This is the oil-filled body of an underwater vehicle's starboard thruster. Measure from its aft face, on the shaft's axis.

- Aft cone and front lamp head (joint at 375): sealed spigots, 160 across, 22 deep. Eight M8 on a 194 circle, first at 22.5° from horizontal; six M6 on 180, first at 30°.
- Stator: 160 across, 25 to 160. Bearing 47 × 14 from 171. Resolver 52 across from 189. Wires pass 58 inboard.
- Pylon, 58 thick: flat face 108.5 inboard, sealed by an oval O-ring in the pylon, 182 × 46, centred at 254, with the hull's air inside it and the sea outside, 20 bar at 200 m; M12 at 186, 216, 292, 322; 8 mm dowels at 118, 150; M30 cable fitting at 254.
- Underneath: M8 filler at 225, M16 compensator screw at 300, two M5, 28 apart, at 352.

The rotor's air gap is 1 mm. Thrust is 1.3 kN either way; the thruster weighs 80 kg in air. Oil stays within 0.5 bar of the sea. Six a year.

With the pressure balanced, the wall is set by threads, not by depth. Only inside the pylon's O-ring does the oil press against the hull's air, with 20 bar at 200 m; the 6 mm left under each M12 hole bears that at about 1 MPa. I turn the tube from 6061, 226 mm outside and 160 inside. Under the pylon's flat 28.5 mm remains, so the M12 holes, 22 mm deep with their run-out, stop short of the oil.

A 25 mm web crosses the tube from 170 to 195. It carries the bearing on one side and the resolver on the other, with a 14 mm hole for the wires. Cone spigot, stator bore and bearing seat all open towards the aft end, so one setting bores them in line and guards the 1 mm air gap. The bearing's seat is 16 long for a 14 mm ring, which lets the shaft grow.

In air, 80 kg hanging 108.5 mm off the flat makes 85 N·m. Over the pylon's 29 mm half-thickness that is 2.9 kN, shared by four M12 bolts. The flat, the side holes and the sunk seats for filler and compensator screw are milled and drilled last.

CAD program (FreeCAD, mm):

```python
"""Starboard pod tube. Z runs forward from the aft face, X outboard and Y down."""

import math

import FreeCAD as App
import Part
from FreeCAD import Vector

PITCH = {3: 0.5, 4: 0.7, 5: 0.8, 6: 1, 8: 1.25, 10: 1.5, 12: 1.75, 16: 1.5, 30: 2, 36: 2}  # M16, M30 and M36 are fine threads
LARGE_STUD = 18
GUARD_CLAMP_Y = 922
GUARD_SCREW_X = 14


class POD:
    r = 113
    length = 375
    bore = 160
    stator = (25, 160)
    web = 170
    bolt_r = 97
    bolt = 8
    bolts = 8
    wire_r = 58


WEB_T = 25
BEARING_6204 = (20, 47, 14, 28.6)
SEAT_FIT = 0.01
POD_Y = 570
POD_FLAT = 108.5
PYLON_BOLT_YS = (756, 786, 862, 892)
PYLON_CABLE_Y = 824
PYLON_DOWEL_YS = (688, 720)
COMPENSATOR_Z = 300
FILLER_Z = 225
PLUG_SEAT_D = 15
PLUG_SINK = 6
LAMP_BOLT_R = 90
SEAM_ANGLE = 192.5  # within the flat, clear of the cable hole


def turn(*points):
    """Revolves an outline of (radius, z) points about Z."""
    corners = [Vector(r, 0, z) for r, z in points]
    face = Part.Face(Part.makePolygon(corners + corners[:1]))
    solid = face.revolve(Vector(0, 0, 0), Vector(0, 0, 1), 360)
    return solid.rotated(Vector(0, 0, 0), Vector(0, 0, 1), SEAM_ANGLE)


def hole(place, d, depth):
    """A hole from a place, which is a point and the direction of drilling."""
    point, direction = place
    return Part.makeCylinder(d / 2, depth, point, direction)


def tapped(place, d, depth):
    """A blind metric thread, its tap drill three pitches deeper."""
    return [hole(place, d, depth), hole(place, round(d - PITCH[d], 1), depth + 3 * PITCH[d])]


def circle_of(count, r, z, direction, first=0.0):
    """Places on a bolt circle, drilled up or down Z."""
    angles = [math.radians(first + 360 * k / count) for k in range(count)]
    return [(Vector(r * math.cos(a), r * math.sin(a), z), direction) for a in angles]


def radial(angle, r, z):
    """A place on a cylinder about Z, drilled inward."""
    a = math.radians(angle)
    outward = Vector(math.cos(a), math.sin(a), 0)
    return outward * r + Vector(0, 0, z), outward * -1


def housing_line(m):
    """A motor housing's bores, from its far end back to the propeller end: resolver, far bearing, stator."""
    r, far, seat = m.bore / 2, m.web + WEB_T, BEARING_6204[1] / 2 + SEAT_FIT / 2
    return [(r + 1, m.length), (r, m.length - 3), (r, far), (26, far), (26, far - 6), (21, far - 6), (21, m.web + 16), (seat, m.web + 16),
            (seat, m.web + 0.5), (seat + 0.5, m.web), (r - 5, m.web), (r - 5, m.stator[1]), (r, m.stator[1]), (r, 3), (r + 1, 0)]


def cone_bolts(m, z):
    return circle_of(m.bolts, m.bolt_r, z, Vector(0, 0, 1), 180 / m.bolts)


def pylon_places(ys):
    """On the pod's flat, which faces the hull."""
    return [radial(180, POD_FLAT, y - POD_Y) for y in ys]


GUARD_SCREWS = [(Vector(x, POD.r + 1, GUARD_CLAMP_Y - POD_Y), Vector(0, -1, 0)) for x in (-GUARD_SCREW_X, GUARD_SCREW_X)]


def oil_port(place, depth):
    """The sunk seat and M8 thread of an oil plug, drilled through to the oil."""
    return [hole(place, PLUG_SEAT_D, PLUG_SINK), hole(place, 8, PLUG_SINK + 12), hole(place, 6.8, depth)]


part = turn((POD.r - 1, 0), (POD.r, 1), (POD.r, POD.length - 1), (POD.r - 1, POD.length), *housing_line(POD))
part = part.cut(Part.makeBox(10, POD.r, POD.length + 2, Vector(-POD_FLAT - 10, -POD.r / 2, -1)))

holes = []
for place in cone_bolts(POD, 0):
    holes += tapped(place, POD.bolt, 18)
for place in circle_of(6, LAMP_BOLT_R, POD.length, Vector(0, 0, -1), 30):
    holes += tapped(place, 6, 14)
holes.append(hole((Vector(-POD.wire_r, 0, POD.web + WEB_T), Vector(0, 0, -1)), 14, WEB_T))
for place in pylon_places(PYLON_BOLT_YS):
    holes += tapped(place, 12, 17)
for place in pylon_places(PYLON_DOWEL_YS):
    holes.append(hole(place, 8, 14))
for place in pylon_places([PYLON_CABLE_Y]):
    holes += [hole(place, 30, LARGE_STUD + 3), hole(place, 28, 35)]
compensator = radial(90, POD.r, COMPENSATOR_Z)
holes += [hole(compensator, 30, 8), hole(compensator, 16.5, 40)]
holes += oil_port(radial(90, POD.r, FILLER_Z), 40)
for place in GUARD_SCREWS:
    holes += tapped(place, 5, 13)

result = part.cut(holes)
Part.show(result)
```
